Each track's front wheel sits in a sliding yoke, a channel of 8 mm sheet that is open downward. We need the cross wall that takes the tensioning spring's thrust into that channel. Take the channel's centreline and the underside of its roof as datum. The side walls' inner faces are 66 mm either side, the inside fold radius is 10 mm, and the walls end 101.5 mm below the roof. Guide rails lie 1.5 mm lower, and the walls slide on them once that play is taken up, so nothing may stand out below the walls. The tensioner's axis is 49.5 mm below the roof. Its flat seat, 96 mm across, bears on the rear face, and one M12 bolt from the front holds it there. Thrust is 12 kN at rest and 22.7 kN at full recoil. It works in mud and grit. Two per machine, 400 a year.

The thrust is the whole job, so this is a flat plate welded into the channel along both walls and the roof. I laser-cut it from 12 mm S355. The roof weld goes on the front face only, because behind the plate the tensioner's seat comes within 1.5 mm of the roof.

For the thickness I ignore the roof's help and treat the plate as a beam 132 mm long between the walls. Half the thrust, 11.35 kN, acts about 46 mm from each wall, which gives 522 Nm. Across the bolt hole 88 mm of height is left, so the stress is about 247 MPa. A 10 mm plate would reach about 356 MPa, which is the steel's yield.

The outline is 131.8 × 101.4 mm, 0.1 mm short of walls and roof so that it drops in for welding. The top corners have the fold's 10 mm radius. The lower edge ends level with the walls, so it can't catch on the rails. A single 13.5 mm hole on the tensioner's axis clears the M12 bolt.

The part in CadQuery (millimetres):

```python
"""Yoke bulkhead. X = 0 is the channel's centreline; Y is the height above the ground, with the underside of the yoke's roof at Y = 277.5."""

import cadquery as cq

ROOT_GAP = 0.1
BEND_R = {2: 2, 3: 3, 4: 5, 5: 6, 6: 8, 8: 10}  # inside radius for each thickness
CLEAR = {3: 3.2, 4: 4.5, 5: 5.5, 6: 6.6, 8: 9, 10: 11, 12: 13.5, 16: 17.5}
FRAME_HALF = 85
FRAME_T = 8
FRAME_TOP = 295
FRAME_ROOF = FRAME_TOP - FRAME_T
YOKE_SIDE_PLAY = 3
YOKE_PLAY = 1.5
YOKE_HALF = FRAME_HALF - FRAME_T - YOKE_SIDE_PLAY
YOKE_TOP = FRAME_ROOF - YOKE_PLAY
YOKE_LOW = 176
RAM_Z = 228
BULKHEAD_T = 12

half = YOKE_HALF - FRAME_T - ROOT_GAP
top = YOKE_TOP - FRAME_T - ROOT_GAP

r = BEND_R[FRAME_T]

result = (
    cq.Workplane("XY")
    .moveTo(0, (YOKE_LOW + top) / 2)
    .rect(2 * half, top - YOKE_LOW)
    .extrude(BULKHEAD_T)
    .edges("|Z and >Y")
    .fillet(r)
    .faces(">Z")
    .workplane(origin=(0, RAM_Z, 0))
    .hole(CLEAR[12])
)
```
